An idler gear passes the drive from a reducer to a cart's wheel, and this is the shaft it runs on. Datum: the gear case's outer face, with z into the case.

- Aluminium case wall: 36 mm bore up to z 19.5, with a 43 mm recess 2.5 mm deep at z 0. The reducer's flat flange overlaps that recess.
- Idler: z 20.5 to 46.5, on a plain composite bush of 25 mm bore. Axial play should be about 0.2 mm on each side.
- Behind it a loose spacer, 25.1 mm bore, reaches to z 60.
- Cover: 25 mm bore, z 60 to 70.
- Both tooth forces push the same way, 9.7 kN together at peak.
- About 70 rpm, reversing, in grease. The pin doesn't turn.
- 40 a year.

The pin is pressed into the wall and steadied by the cover. Even if the wall held it alone, 9.7 kN at 13 mm from the shoulder would give 128 N m, or 84 MPa on 25 mm. The cover's support is there to keep the gear from leaning.

The seat is 36.04 mm, a press fit in the 36 mm bore. It ends in a shoulder at z 20.3, which is the idler's side stop and leaves the 0.2 mm of play. A 42 mm head sinks into the recess, and the reducer's flange keeps it from working out.

The journal is 24.97 mm, 0.03 under the bush, and ends 0.5 mm short of the cover's floor. A soft journal would wear under a reversing bush, so I turn the pin from 42CrMo4, harden the journal by induction, and grind journal and seat in one holding.

CAD program (FreeCAD, mm):

```python
"""Idler pin. It is pressed into the gear case from the wheel's side, and the reducer's flange covers its head. The gear cover carries its other end."""

import FreeCAD as App
import Part
from FreeCAD import Vector

FORK_Y = 45
CASE_WALL = 19.5
CASE_T = 60
GEAR_Y = FORK_Y + CASE_WALL + 1
IDLER_PIN = 25
IDLER_FLOAT = 0.2
IDLER_PLAY = 0.03
IDLER_SEAT, IDLER_HEAD, IDLER_HEAD_T, COVER_SEAT = 36, 42, 2.5, 10
PRESS = 0.04


def turned(profile):
    """The half section (r, z) of a round piece."""
    points = [Vector(r, 0, z) for r, z in profile]
    face = Part.Face(Part.makePolygon(points + points[:1]))
    return face.revolve(Vector(0, 0, 0), Vector(0, 0, 1), 360)


PIN_SHOULDER = GEAR_Y - FORK_Y - IDLER_FLOAT
PIN_END = CASE_T + COVER_SEAT - 0.5
PIN_SEAT, PIN_JOURNAL = IDLER_SEAT + PRESS, IDLER_PIN - IDLER_PLAY
PIN_PROFILE = [(0, 0.3), (IDLER_HEAD / 2 - 0.5, 0.3), (IDLER_HEAD / 2, 0.8), (IDLER_HEAD / 2, IDLER_HEAD_T), (PIN_SEAT / 2, IDLER_HEAD_T), (PIN_SEAT / 2, PIN_SHOULDER - 0.5),
               (PIN_SEAT / 2 - 0.5, PIN_SHOULDER), (PIN_JOURNAL / 2, PIN_SHOULDER), (PIN_JOURNAL / 2, PIN_END - 0.5), (PIN_JOURNAL / 2 - 0.5, PIN_END), (0, PIN_END)]

pin = turned(PIN_PROFILE)

result = pin
Part.show(result)
```
